A loose sheet of tempered glass, 14 kg, lies on a desk frame. A soft pad on top of each leg carries one corner and keeps the glass from sliding.

Interfaces, from the flat top of the leg:

- a hole 5 mm in diameter and 8 mm deep, at the centre of a rounded leg end of 16 mm radius;
- the underside of the glass, 4 mm above, in one plane with six other supports of the same height.

The pad must stay in its hole when the glass is lifted off, and the buyer presses it in by hand. Somebody sitting on a corner puts up to 890 N, all that the top is meant to carry, on one pad. The desk stands in a dry, heated room. 80,000 are needed a year.

Grip and softness against glass call for an elastomer, and the number justifies a mould, so the pad is injection moulded in TPE as one piece with its stem.

The disc is 20 mm across, which leaves 6 mm of wood around it on the leg. Its upper edge is rounded by 0.7 mm, so the flat that meets the glass is about 18.7 mm across, and 890 N gives 3.25 MPa. The 4 mm thickness comes from the plane of the glass.

The stem is 5.1 mm thick in a 5 mm hole. A bead 5.5 mm across, 5.25 mm below the disc, adds grip so that the pad stays when the glass comes off. The bead is small enough to strip out of the mould. At 7 mm long, the stem ends 1 mm short of the bottom, so the disc always seats on the wood and sets the height. The tip is chamfered to start it by hand.

CAD program (CadQuery, mm):

```python
"""Glass pad."""

import cadquery as cq

GRIP = 0.1
PAD_D = 20
PAD_T = 4
STEM_D, STEM_L, BEAD_H = 5, 7, 0.25
disc_d = PAD_D

disc = (
    cq.Workplane("XY")
    .circle(disc_d / 2)
    .extrude(PAD_T)
    .faces(">Z")
    .edges()
    .fillet(PAD_T / 6)
)

stem = (
    cq.Workplane("XY")
    .circle((STEM_D + GRIP) / 2)
    .extrude(-STEM_L)
    .faces("<Z")
    .edges()
    .chamfer(STEM_D / 10)
)

bead = cq.Solid.makeTorus(
    STEM_D / 2 - BEAD_H,
    2 * BEAD_H,
    cq.Vector(0, 0, -0.75 * STEM_L),
    cq.Vector(0, 0, 1),
)

support = disc.union(stem).union(cq.Workplane(obj=bead))

result = support
```
